A syringe pump's electronics stand on this floor, which closes the housing from below and fills the connector opening in its rear wall; 1,000 are needed a year. In mm from mid-width (x), lead screw axis (y, rearwards) and bench (z), the housing's inner faces are at x ±138.8, y −146.8 and y 48.8, its M4 screws enter at the rear at x ±130 and 63, z 24.5, and (−51, 46), and at both sides at y −100, z 16, and the opening spans x −119.5 to 54 up to z 40, rising to 69.5 round the inlet. It stands on four 6 high feet and carries a 25 W supply on two M3 screws 55 apart about (−62, −78), a board on four M3 points 90 × 66 apart about (12, 2), a C14 inlet at (−15, 50), a 9-pin D socket at (33.5, 21.9), a terminal header at (−7.5, 19.3) and the protective earth.

Putting floor and connector wall in one piece lets the fitter wire everything with the pan lying open. It is 1.21 mm DC01, laser-cut, bent and powder-coated. The clinched parts go in before coating, and their threads and the earth stud's seat are masked, so that the earth joint is metal to metal.

The pan is 277 mm wide, which leaves 0.3 mm a side to slip into the housing. Its sides are 18 mm high, enough for the side screws. The rear flange follows the opening and stands 4 mm higher, at z 44 and 73.5, so no gap shows.

Sheet this thin holds no useful thread, so the holes for the case screws, feet, inlet and board are sized for clinched nuts and standoffs: 5.4 mm for M4 and 4.2 mm for M3. A 4 mm hole takes the earth stud. The M4 nuts at x ±130 need about 6.9 mm to the edge. A rear flange only as wide as its bend, to x ±135.8, would leave them 5.8 mm, so above the bend it is widened to x ±137. That gives them 7 mm and still clears the housing by 1.8 mm a side.

Three groups of seven 3 mm slots let air in, placed away from live parts. Five pairs of short slots leave bridges for cable ties, so a loose mains wire stays where it was tied.

CAD program (FreeCAD, mm):

```python
"""Pan."""

import math

import FreeCAD as App
import Part
from FreeCAD import Vector

M3_CLEAR = 3.4
M3_CLINCH = 4.2
M4_CLINCH = 5.4
WIDTH, FRONT, REAR = 280, -148, 50
FOOT_H = 6
SHEET = 1.21
BEND_R = 1.5
PAN_GAP = 0.3
BEND_OUT = BEND_R + SHEET
WALL = REAR - SHEET
PAN_X, PAN_SIDE_H = WIDTH / 2 - SHEET - PAN_GAP, 18
FLANGE_X = 137  # the rear flange's ends above its bend, 7 from the outer M4 nuts' centres
FEET = [(x, y) for x in (-120, 120) for y in (-125, 35)]
SIDE_SCREW = (-100, 16)  # y, z
VENTS = [(100, 10), (100, -70), (30, -80)]  # away from all that is live
PAN_TIES = {"rear": (-96, 22, 0), "supply": (-120, -38, 90),  # x, y and heading
            "front": (-80, -114, 0), "middle": (24, -114, 0), "board": (66, -56, 90)}
REAR_SCREWS = [(130, 24.5), (63, 24.5), (-51, 46), (-130, 24.5)]
INLET = (-15, 50)
INLET_PITCH = 40
OPENING_Z = 40
OPENING_TOP = 69.5
DSUB_X = 33.5
DSUB_H = 6.3
DSUB_PITCH = 25
HEADER_X = -7.5
HEADER_H = 3.7
PCB = 1.6
MAIN_BOARD_H = 8
MAIN_BOARD = (12, 2)
MAIN_BOARD_PITCH = (90, 66)
BOARD_TOP = FOOT_H + MAIN_BOARD_H + PCB
SUPPLY, SUPPLY_PITCH = (-62, -78), 55  # toward the front, clear of spills round the syringe
EARTH_STUD = (-52, 30)
BACK = App.Placement(Vector(0, WALL, 0), App.Rotation(Vector(1, 0, 0), 90))  # profiles in x and z, extruded inward


def rounded(points, radii):
    """A polygon face with a radius for each corner, 0 for a sharp one."""
    points = [Vector(p[0], p[1], 0) for p in points]
    corners = []
    for i, (p, r) in enumerate(zip(points, radii)):
        u = (points[i - 1] - p).normalize()
        v = (points[(i + 1) % len(points)] - p).normalize()
        half = u.getAngle(v) / 2
        reach = r / math.tan(half)
        middle = p + (u + v).normalize() * (r / math.sin(half) - r)
        corners.append((p + u * reach, middle, p + v * reach))
    edges = []
    for i, (start, middle, end) in enumerate(corners):
        if radii[i]:
            edges.append(Part.Arc(start, middle, end).toShape())
        edges.append(Part.LineSegment(end, corners[(i + 1) % len(corners)][0]).toShape())
    return Part.Face(Part.Wire(edges))


def folded(points, radius, thickness):
    """The section of a sheet with square bends; the metal lies to the left of the points."""
    points = [Vector(p[0], p[1], 0) for p in points]
    ways = [(b - a).normalize() for a, b in zip(points, points[1:])]
    lefts = [Vector(-w.y, w.x, 0) for w in ways]
    shifts = [lefts[0]] + [a + b for a, b in zip(lefts, lefts[1:])] + [lefts[-1]]
    inner = [p + s * thickness for p, s in zip(points, shifts)]
    bends = len(points) - 2
    radii = [0] + [radius] * bends + [0, 0] + [radius - thickness] * bends + [0]
    return rounded(points + inner[::-1], radii)


def board_holes():
    return [(MAIN_BOARD[0] + i * MAIN_BOARD_PITCH[0] / 2, MAIN_BOARD[1] + j * MAIN_BOARD_PITCH[1] / 2) for i in (-1, 1) for j in (-1, 1)]


def supply_holes():
    return [(SUPPLY[0] + s * SUPPLY_PITCH / 2, SUPPLY[1]) for s in (-1, 1)]


def inlet_holes():
    return [(INLET[0] + s * INLET_PITCH / 2, INLET[1]) for s in (-1, 1)]


def d_shape(width, height, radius):
    w, h = width / 2, height / 2
    foot = w - height / math.tan(math.radians(80))
    return rounded([(-foot, -h), (foot, -h), (w, h), (-w, h)], [radius] * 4)


def punch(face, x, y):
    return face.extrude(Vector(0, 0, SHEET)).translated(Vector(x, y, 0))


def hole(x, y, diameter):
    return Part.makeCylinder(diameter / 2, SHEET, Vector(x, y, 0))


def slot(length, width):
    """A slot along x, with its overall length."""
    r = width / 2
    a = length / 2 - r
    return Part.Face(Part.Wire([
        Part.LineSegment(Vector(-a, -r, 0), Vector(a, -r, 0)).toShape(),
        Part.Arc(Vector(a, -r, 0), Vector(a + r, 0, 0), Vector(a, r, 0)).toShape(),
        Part.LineSegment(Vector(a, r, 0), Vector(-a, r, 0)).toShape(),
        Part.Arc(Vector(-a, r, 0), Vector(-a - r, 0, 0), Vector(-a, -r, 0)).toShape(),
    ]))


flat, top, nose, x = PAN_X - BEND_OUT, FOOT_H + PAN_SIDE_H, FRONT + SHEET + 1, INLET[0]

# floor and sides
section = folded([(-PAN_X, top), (-PAN_X, FOOT_H), (PAN_X, FOOT_H), (PAN_X, top)], BEND_OUT, SHEET)
sides = section.extrude(Vector(0, 0, WALL - BEND_OUT - nose))
sides = sides.transformed(App.Placement(Vector(0, WALL - BEND_OUT, 0), BACK.Rotation).toMatrix())

# floor and rear wall
section = folded([(nose, FOOT_H), (WALL, FOOT_H), (WALL, top)], BEND_OUT, SHEET)
rear = section.extrude(Vector(0, 0, 2 * flat))
turn = App.Rotation(Vector(1, 1, 1), 120)  # x to y, y to z, z to x
rear = rear.transformed(App.Placement(Vector(-flat, 0, 0), turn).toMatrix())

# rear wall above its bend, wider than the bend
start, low, peak = FOOT_H + BEND_OUT + 1, OPENING_Z + 4, OPENING_TOP + 4
outline = [(-FLANGE_X, start), (FLANGE_X, start), (FLANGE_X, low), (x + 50, low), (x + 22, peak), (x - 22, peak), (x - 54, low), (-FLANGE_X, low)]
panel = rounded(outline, [0] * len(outline)).extrude(Vector(0, 0, SHEET))
panel = panel.transformed(BACK.toMatrix())

pan = sides.multiFuse([rear, panel]).removeSplitter()

# rear wall openings
# IEC 60320 C14 inlet with fuse
cuts = [punch(rounded([(-13.75, -16), (13.75, -16), (13.75, 16), (-13.75, 16)], [2] * 4), *INLET)]
cuts += [hole(*p, M3_CLINCH) for p in inlet_holes()]
cuts += [hole(*p, M4_CLINCH) for p in REAR_SCREWS]
# 9-pin D socket, rear-mounted, and its posts
cuts.append(punch(d_shape(21.6, 11.4, 3), DSUB_X, BOARD_TOP + DSUB_H))
cuts.append(punch(slot(DSUB_PITCH + 3.2, 3.2), DSUB_X, BOARD_TOP + DSUB_H))
cuts.append(Part.makeBox(23, 8.4, SHEET, Vector(HEADER_X - 23 / 2, BOARD_TOP + HEADER_H - 8.4 / 2, 0)))
pan = pan.cut([c.transformed(BACK.toMatrix()) for c in cuts])

# floor openings
cuts = [hole(*p, M3_CLINCH) for p in FEET + board_holes()]
cuts += [hole(*p, M3_CLEAR) for p in supply_holes()]
cuts.append(hole(*EARTH_STUD, 4))
vent = slot(36, 3).rotated(Vector(0, 0, 0), Vector(0, 0, 1), 90)
cuts += [punch(vent, vx + 8 * i, vy) for vx, vy in VENTS for i in range(-3, 4)]
for tie_x, tie_y, heading in PAN_TIES.values():
    for side in (-3, 3):  # a cable tie goes round the bridge between these
        tie = slot(6, 2).translated(Vector(0, side, 0))
        cuts.append(punch(tie.rotated(Vector(0, 0, 0), Vector(0, 0, 1), heading), tie_x, tie_y))
pan = pan.cut([c.translated(Vector(0, 0, FOOT_H)) for c in cuts])

# side screws
pan = pan.cut(Part.makeCylinder(M4_CLINCH / 2, WIDTH, Vector(-WIDTH / 2, *SIDE_SCREW), Vector(1, 0, 0)))

result = pan.removeSplitter()
Part.show(result)
```
